- Carries a robot joint's torque from its reducer to the next link. Datum: the seam between them, z toward the reducer.
- Bearing inner ring: face at z 5.5, 96 outside, 56 bore, ten M6 threads, 19 deep, on an 80 circle.
- Round it, twelve fixed screw heads on a 125 circle reach down to z 0.5. The flange turns past them.
- Next link: a 130 mm socket from z −1.2 to −14.2. Ten countersunk M5 x 16 screws come radially through its 7 mm wall at z −7.4, the first at 18°. A 3.1 mm dowel hole lies in its floor at radius 60.5, 0°.
- On the axis, a 16 mm tube with a 13 mm bore must be held true and sealed in.
- Torque: 400 N m at peak; tilting, 480 N m.
- 800 yearly, two per robot.

Both neighbours are round and must run true to each other, so this is a turned part, made in two chuckings and then drilled.

On the reducer's side a 56 mm pilot centres it in the bearing, and a 96 mm hub bears on the ring. Outside the hub the face drops back to z −0.5, which clears the fixed screw heads by 1 mm.

Toward the link, a rim of 129.95 mm fills the socket. A dish, 8 mm deep and 100 mm across, sinks the M6 heads 2 mm below the end face. Each M6 carries 400 / (0.040 × 10) = 1.0 kN by friction; each M5 carries 615 N.

The M5 threads are blind, so the dish stays closed to dirt. They are undone whenever a joint is changed, so I choose 7075-T6 for its stronger threads. A 3 mm dowel sets the angle only.

The tube is glued into a 16.04 mm bore, 12.7 mm long, against a lip.

CAD program (FreeCAD, mm):

```python
"""Large output flange."""

import FreeCAD as App
import Part
from FreeCAD import Vector

SEAM = 1.2  # between a housing and the socket that its output turns
DOWEL_D = 3
DOWEL_LEN = 8
SPIGOT_PLAY = 0.05
GLUE_PLAY = 0.04

d = 150
socket_d, socket_depth = 130, 13
ring_m, ring_length, ring_count = 5, 16, 10
tube_d, tube_bore = 16, 13
gear_z = 5.5
hub_d, pilot_d, dish_d, dish = 96, 56, 100, 8
hub_m, hub_count, hub_circle = 6, 10, 80

seat_d = d - 6
socket_floor = SEAM + socket_depth
dowel_r = socket_d / 2 - 4.5

PITCH = {2.5: 0.45, 3: 0.5, 4: 0.7, 5: 0.8, 6: 1.0, 8: 1.25, 10: 1.5}
CLEAR = {2.5: 2.9, 3: 3.4, 4: 4.5, 5: 5.5, 6: 6.6, 8: 9, 10: 11}
X, Y, Z = Vector(1, 0, 0), Vector(0, 1, 0), Vector(0, 0, 1)


def circle_of(shape, count):
    """Copies round the z axis, half a pitch off the x axis."""
    return [shape.rotated(Vector(), Z, (k + 0.5) * 360 / count) for k in range(count)]


def half_section(corners):
    """The face through corners (r, z). A third number chamfers that corner."""
    places = [Vector(corner[0], 0, corner[1]) for corner in corners]
    points = []
    for i, corner in enumerate(corners):
        here = places[i]
        if len(corner) == 3:
            for other in (places[i - 1], places[(i + 1) % len(places)]):
                points.append(here + (other - here).normalize() * corner[2])
        else:
            points.append(here)
    return Part.Face(Part.makePolygon(points + points[:1]))


def turned(corners):
    return half_section(corners).revolve(Vector(), Z, 360)


def blind_hole(d, depth, pitch=0, reamed=False):
    """The cutter of a blind hole along -z. With a pitch it is tapped."""
    r = d / 2
    core = (d - pitch - 0.2 * reamed) / 2
    drill_depth = depth + 2 * pitch + 0.5 * reamed
    return turned([(0, 0.5), (r, 0.5), (r, -depth), (core, -depth),
                   (core, -drill_depth), (0, -drill_depth - 0.6 * core)])


face, rim, pilot, tube = -socket_floor, (socket_d - SPIGOT_PLAY) / 2, (pilot_d - SPIGOT_PLAY) / 2, (tube_d + GLUE_PLAY) / 2
bore = tube_bore / 2

flange = turned([
    (bore, face + dish), (dish_d / 2, face + dish), (dish_d / 2, face, 0.5), (rim, face, 0.8), (rim, -0.5), (hub_d / 2, -0.5),
    (hub_d / 2, gear_z), (pilot, gear_z), (pilot, gear_z + 4, 0.5), (tube, gear_z + 4, 0.5), (tube, face + dish + 3), (bore, face + dish + 3)])

# clearance holes for the hub screws
hub_hole = Part.makeCylinder(CLEAR[hub_m] / 2, gear_z - face - dish + 1, Vector(hub_circle / 2, 0, face + dish - 0.5))

# threads for the socket's screws, and the dowel's hole
ring_depth = ring_length - (seat_d - socket_d) / 2 + 1.5
ring_hole = blind_hole(ring_m, ring_depth, PITCH[ring_m]).rotated(Vector(), Y, 90)
ring_hole = ring_hole.translated(Vector(socket_d / 2, 0, 0.3 - SEAM - socket_depth / 2))
dowel_hole = blind_hole(DOWEL_D, DOWEL_LEN - 3, reamed=True).rotated(Vector(), X, 180)
dowel_hole = dowel_hole.translated(Vector(dowel_r, 0, face))

result = flange.cut(circle_of(hub_hole, hub_count) + circle_of(ring_hole, ring_count) + [dowel_hole])
Part.show(result)
```
